Two bearings of 20 mm bore sit on the tail of a router spindle's shaft, and springs push them rearward with 390 N, so a screw in the shaft's end has to hold their inner rings on at up to 21,000 rpm. From the rear face of the last inner ring, which is 28 mm across, the shaft ends 0.5 mm ahead and has an M8 left-hand thread from 6.5 to 19.5 mm ahead; behind the face, a fixed cover leaves a space 36 mm across and 5.5 mm deep. An ordinary repair shop must be able to undo it from behind, M3 grub screws may be added here to trim the rotor's balance, and we need 1,500 a year.

The springs' pull is small for an M8 screw: at its thinnest, the 6.2 mm relief under the head, 390 N / 30 mm² = 13 MPa. Plain C45 is enough, turned in one piece. The relief also gives the tool a place to start, because the left-hand thread is cut away from the chuck.

The head is 25 mm across, so it bears on the inner ring and stays within its 28 mm edge. It is 4 mm thick, which leaves 1.5 mm to the cover. The shank is 17 mm long and reaches 17 − 6.5 = 10.5 mm into the shaft's thread, with 2.5 mm to spare at the bottom.

Two 3.5 mm holes take a pin spanner, so the head needs no hexagon and stays thin. Between them, four M3 holes on the same 17 mm circle are for the balancing grub screws.

The model, in FreeCAD:

```python
"""Retaining screw."""

import math

import FreeCAD as App
import Part
from FreeCAD import Vector

EDGE = 0.5
THREAD_LEAD = 1
PIN_PCD = 39
PIN_D = 3.5
TRIM_CIRCLE = (PIN_PCD, 4, 45)
TRIM_SCREW = 3
KEEPER_THREAD = 8
KEEPER_L = 17
KEEPER_HEAD_L = 4
KEEPER_RELIEF_D, KEEPER_RELIEF_W, KEEPER_PIN_PCD = 6.2, 2.5, 17
KEEPER_TRIM_CIRCLE = (KEEPER_PIN_PCD, *TRIM_CIRCLE[1:])
TAIL_D = 25


def section(*corners):
    """Half section to revolve, through (diameter, z) corners."""
    points = [Vector(d / 2, 0, z) for d, z in corners]
    return Part.Face(Part.makePolygon(points + points[:1]))


def to_axis(*corners):
    return section((0, corners[0][1]), *corners, (0, corners[-1][1]))


def circle(pcd, count, start=0):
    angles = [math.radians(start + i * 360 / count) for i in range(count)]
    return [Vector(pcd / 2 * math.cos(a), pcd / 2 * math.sin(a), 0) for a in angles]


def hole(d, at):
    """Cutter through the head."""
    return Part.makeCylinder(d / 2, KEEPER_HEAD_L + 2, at - Vector(0, 0, 1))


screw = to_axis(
    (KEEPER_THREAD - 2 * THREAD_LEAD, -KEEPER_L),
    (KEEPER_THREAD, -KEEPER_L + THREAD_LEAD),
    (KEEPER_THREAD, -KEEPER_RELIEF_W),
    (KEEPER_RELIEF_D, -KEEPER_RELIEF_W),
    (KEEPER_RELIEF_D, 0),
    (TAIL_D, 0),
    (TAIL_D, KEEPER_HEAD_L - EDGE),
    (TAIL_D - 2 * EDGE, KEEPER_HEAD_L),
).revolve(Vector(0, 0, 0), Vector(0, 0, 1), 360)

holes = [hole(PIN_D, at) for at in circle(KEEPER_PIN_PCD, 2)]
holes += [hole(TRIM_SCREW, at) for at in circle(*KEEPER_TRIM_CIRCLE)]

result = screw.cut(holes)
Part.show(result)
```
